- Closes an unused card opening at the rear of a computer case; the user swaps it for a card.
- Datum: x = 0 on the opening's centre, y = 0 on the panel's inner face and positive into the case, z = 0 on the shelf that carries card tabs.
- Opening: 13 wide, from z = -100.4 up to the shelf; neighbouring openings every 20.32.
- Shelf: runs towards negative y for 15, with a 6-32 thread at x = -9.5, y = -5.5.
- Ledge at the foot: top z = -117.3, 1 thick, with a slot 11 wide that passes y = 0 to 1. The case floor is at z = -123.8.
- Goes in and out from above, using the single card screw. The way is straight up at the ledge; 47.9 above the shelf the rear wall's lip reaches in to y = -9.5, and has to be passed on the inside. The main board's rear edge is at y = 1.1, its top at z = -108.3.
- Carries no load but handling. Indoors, earthed through the card screw: the panel is painted, but the screw's thread is bare.
- 18,000 a year.

At 18,000 a year a progressive die pays, and the part has only one bend. I choose 0.8 mm galvanised strip: it needs no paint, and its zinc conducts to the panel through the card screw.

The blade is 18.42 mm wide, so it overlaps the 13 mm opening by 2.7 mm each side and leaves 1.9 mm to its neighbour. It is 120 mm long. The lower end narrows over 45° shoulders to a 10.2 mm tip, whose rounded corners lead it into the 11 mm slot. It reaches 1.7 mm below the ledge.

At the top an 11.4 mm tab folds over the shelf. Its notch is 4.4 mm wide, for a 3.5 mm screw, and open at the side. The tab reaches 1.9 mm under the rear wall's lip, and meets it after a lift of 47.1 mm. The tip is then 35 mm above the main board, so the cover can be moved 2 mm into the case to pass.

A long shallow emboss, 87 x 11 mm and 0.6 mm high, stiffens the thin blade. It rises into the case, so the outer face still lies flat on the panel. Two 3.5 mm holes and a small cross are pierced through the blade.

The model, in FreeCAD:

```python
"""Slot cover."""

import math

import FreeCAD as App
import Part
from FreeCAD import Vector

COVER_T, COVER_L, COVER_W = 0.8, 120, 18.42  # sheet and inside bend radius; the brushed break of its cut edges is left off
TIP_W, TIP_L = 10.2, 7.3
TAB_X, TAB_L, TAB_DROP, TAB_NOTCH = (-12.7, 6.35), 11.4, 2, 4.4
TAB_SCREW = (-9.5, -5.5)
COVER_BOSS, COVER_MID = (87, 11, 0.6), -54
COVER_HOLE, COVER_HOLE_PITCH, CROSS, CABLE_HOLE = 3.5, 72.5, (5.5, 1.2), (17, 9)

X, Y, Z = Vector(1, 0, 0), Vector(0, 1, 0), Vector(0, 0, 1)


def cover_outline():
    """The upright part of a slot cover, from the tab down the -x side and up the other."""
    half, tip = COVER_W / 2, TIP_W / 2
    lower = [(half, TIP_L + half - tip - COVER_L), (tip, TIP_L - COVER_L), (tip, -COVER_L)]
    left, right = ([(x, -TAB_DROP), (s * half, -TAB_DROP - abs(x - s * half))] + [(s * u, z) for u, z in lower]
                   for s, x in zip((-1, 1), TAB_X))
    return left + right[::-1]


def thickness_edges(shape):
    """The straight edges that run through the sheet."""
    return [e for e in shape.Edges if isinstance(e.Curve, Part.Line) and abs(e.Length - COVER_T) < 1e-4]


cable = False

points = [Vector(x, 0, z) for x, z in cover_outline()]
cover = Part.Face(Part.makePolygon(points + points[:1])).extrude(Y * COVER_T)
cover = cover.makeFillet(1, [e for e in thickness_edges(cover) if e.CenterOfMass.z < -COVER_L + 0.01])


def tab_point(y, z):
    """A point of the tab's profile, at its -x end."""
    return Vector(TAB_X[0], y, z)


def bend(radius):
    """The arc of the bend, from the tab to the upright part."""
    middle = -COVER_T + radius * math.sqrt(0.5)
    return Part.Arc(
        tab_point(-COVER_T, radius - COVER_T),
        tab_point(middle, middle),
        tab_point(radius - COVER_T, -COVER_T),
    ).toShape()


upright = Part.makePolygon([
    tab_point(0, -COVER_T),
    tab_point(0, -TAB_DROP),
    tab_point(COVER_T, -TAB_DROP),
    tab_point(COVER_T, -COVER_T),
])
flat = Part.makePolygon([
    tab_point(-COVER_T, COVER_T),
    tab_point(-TAB_L, COVER_T),
    tab_point(-TAB_L, 0),
    tab_point(-COVER_T, 0),
])
profile = Part.Wire(upright.Edges + [bend(2 * COVER_T)] + flat.Edges + [bend(COVER_T)])
tab = Part.Face(profile).extrude(X * (TAB_X[1] - TAB_X[0]))
cover = cover.fuse(tab).removeSplitter()
cover = cover.makeFillet(1, [e for e in thickness_edges(cover) if e.CenterOfMass.y < -TAB_L + 0.01])

notch = Part.makeBox(
    TAB_NOTCH, TAB_NOTCH, COVER_T, Vector(TAB_SCREW[0] - TAB_NOTCH, TAB_SCREW[1] - TAB_NOTCH / 2, 0)
).fuse(Part.makeCylinder(TAB_NOTCH / 2, COVER_T, Vector(*TAB_SCREW, 0)))
cover = cover.cut(notch.removeSplitter())

length, width, height = COVER_BOSS
straight = length - width
section = Part.makePolygon([
    Vector(-width / 2 - height, -straight / 2, 0),
    Vector(width / 2 + height, -straight / 2, 0),
    Vector(width / 2, -straight / 2, height),
    Vector(-width / 2, -straight / 2, height),
    Vector(-width / 2 - height, -straight / 2, 0),
])
end = Part.makeCone(width / 2 + height, width / 2, height, Vector(0, straight / 2, 0), Z, 180)
boss = Part.Face(section).extrude(Y * straight)
boss = boss.multiFuse([end, end.rotated(Vector(), Z, 180)]).removeSplitter()
boss = boss.rotated(Vector(), X, -90).translated(Vector(0, COVER_T, COVER_MID))
cover = cover.fuse(boss).removeSplitter().cut(boss.translated(Vector(0, -COVER_T, 0)))


def opening(x, z):
    """A rectangular cutter of size x by z at the middle of the cover."""
    return Part.makeBox(x, 2 * COVER_T, z, Vector(-x / 2, 0, COVER_MID - z / 2))


def hole(diameter, z):
    """A round cutter at z from the middle of the cover."""
    return Part.makeCylinder(diameter / 2, 2 * COVER_T, Vector(0, 0, COVER_MID + z), Y)


cutters = [hole(COVER_HOLE, -COVER_HOLE_PITCH / 2), hole(COVER_HOLE, COVER_HOLE_PITCH / 2)]
if cable:
    long, wide = CABLE_HOLE
    cutters += [opening(wide, long - wide), hole(wide, (wide - long) / 2), hole(wide, (long - wide) / 2)]
else:
    cutters += [opening(*CROSS), opening(*CROSS[::-1])]
for cutter in cutters:
    cover = cover.cut(cutter)

result = cover.removeSplitter()
Part.show(result)
```
